- Closes the top of a four-rotor drone's centre frame. Datum: the craft's middle, x right, y to the rear.
- It lies on twelve clamps round six radial tubes at 0, 45, 135, 180, 225 and 315°. Each clamp offers two M3 threads, 24 mm apart across its tube, at radius 52 or 82 mm. The clamps end at 85 mm.
- The threads at (±28.3, ±45.3) take the computer's standoffs instead of screws.
- Full thrust is 25 N at 332.5 mm on each diagonal tube. That puts about 230 N up on the outer clamp and 210 N down on the inner one, shared with a second plate 22 mm below.
- Taped on top, besides small modules over the side tubes: an autopilot pad, 60 x 40 mm at (-15.5, 0), and a regulator, 24 x 38 mm at (0, 68).
- Leads rise from a board below at the front, rear and right.
- A driver must reach screws below at (±16, ±66).
- It must come off with the tubes left clamped. Two a year, and light.

The plate has to join twelve clamps, stay light and leave ways through to what lies below. Flat 6061-T6, 1.5 mm thick and laser cut, does that without tooling; outline, holes and windows come in one cut.

The outline is an octagon, 88 mm from the middle to each flat. The flats face the tubes and end 3 mm outside the clamps. All 24 clamp threads get 3.4 mm holes, so this plate has its own screws and lifts off without freeing a tube.

The windows follow the leads. The front one, 38 x 48 mm, also uncovers the two front screws below. The rear one is 38 x 20 mm and stops short of the regulator, so the rear screws get 7 mm access holes on either side of it. The right one is 22 x 40 mm. Between them the metal stays whole under the autopilot's pad. Four 20 x 16 mm windows over the diagonal tubes save weight. Tumbling takes off the burrs before black anodising.

The model, in build123d:

```python
"""Upper plate."""

from build123d import *

M3_CLEAR = 3.4
PLATE = 1.5
ARM_ANGLES = (225, 315, 45, 135)  # the near arms first
BOOM_ANGLES = (180, 0)
CENTRE_APOTHEM, CENTRE_CORNER = 88, 8
CLAMP_PITCH = 24
ROOT_CLAMPS = (52, 82)
MOUNT_CORNER = 3
ARM_WINDOW = (20, 16)
FRONT_WINDOW, FRONT_WINDOW_Y = (38, 48), -51
REAR_WINDOW, REAR_WINDOW_Y, ACCESS_D = (38, 20), 37, 7  # for the regulators' leads
SIDE_WINDOW, SIDE_WINDOW_X = (22, 40), 31  # for the stop lead
HANGER_Y = 66
HANGER_SCREWS = 32
CUT = Mode.SUBTRACT


def corners(width, height, x=0, y=0):
    """The four places of a rectangular pattern about x, y."""
    return [(x + i * width / 2, y + j * height / 2) for i in (-1, 1) for j in (-1, 1)]


CLAMP_HOLES = [(Rot(0, 0, angle) * Pos(r, side * CLAMP_PITCH / 2)).position for angle in ARM_ANGLES + BOOM_ANGLES for r in ROOT_CLAMPS for side in (-1, 1)]
HANGER_HOLES = corners(HANGER_SCREWS, 2 * HANGER_Y)


def centre_outline():
    """What both centre plates share: the octagon, the clamps' holes and the windows over the arms."""
    with BuildSketch() as outline:
        RegularPolygon(CENTRE_APOTHEM, 8, major_radius=False, rotation=22.5)
        fillet(outline.vertices(), CENTRE_CORNER)
        with Locations(*CLAMP_HOLES):
            Circle(M3_CLEAR / 2, mode=CUT)
        with PolarLocations(sum(ROOT_CLAMPS) / 2, 4, start_angle=45):
            RectangleRounded(*ARM_WINDOW, MOUNT_CORNER, mode=CUT)
    return outline.sketch


with BuildPart() as plate:
    with BuildSketch():
        add(centre_outline())
        with Locations((0, FRONT_WINDOW_Y)):
            RectangleRounded(*FRONT_WINDOW, MOUNT_CORNER, mode=CUT)
        with Locations((0, REAR_WINDOW_Y)):
            RectangleRounded(*REAR_WINDOW, MOUNT_CORNER, mode=CUT)
        with Locations((SIDE_WINDOW_X, 0)):
            RectangleRounded(*SIDE_WINDOW, MOUNT_CORNER, mode=CUT)
        with Locations(*[(x, y) for x, y in HANGER_HOLES if y > 0]):
            Circle(ACCESS_D / 2, mode=CUT)  # the driver reaches the rear hanger's screws
    extrude(amount=PLATE)

result = plate.part
```
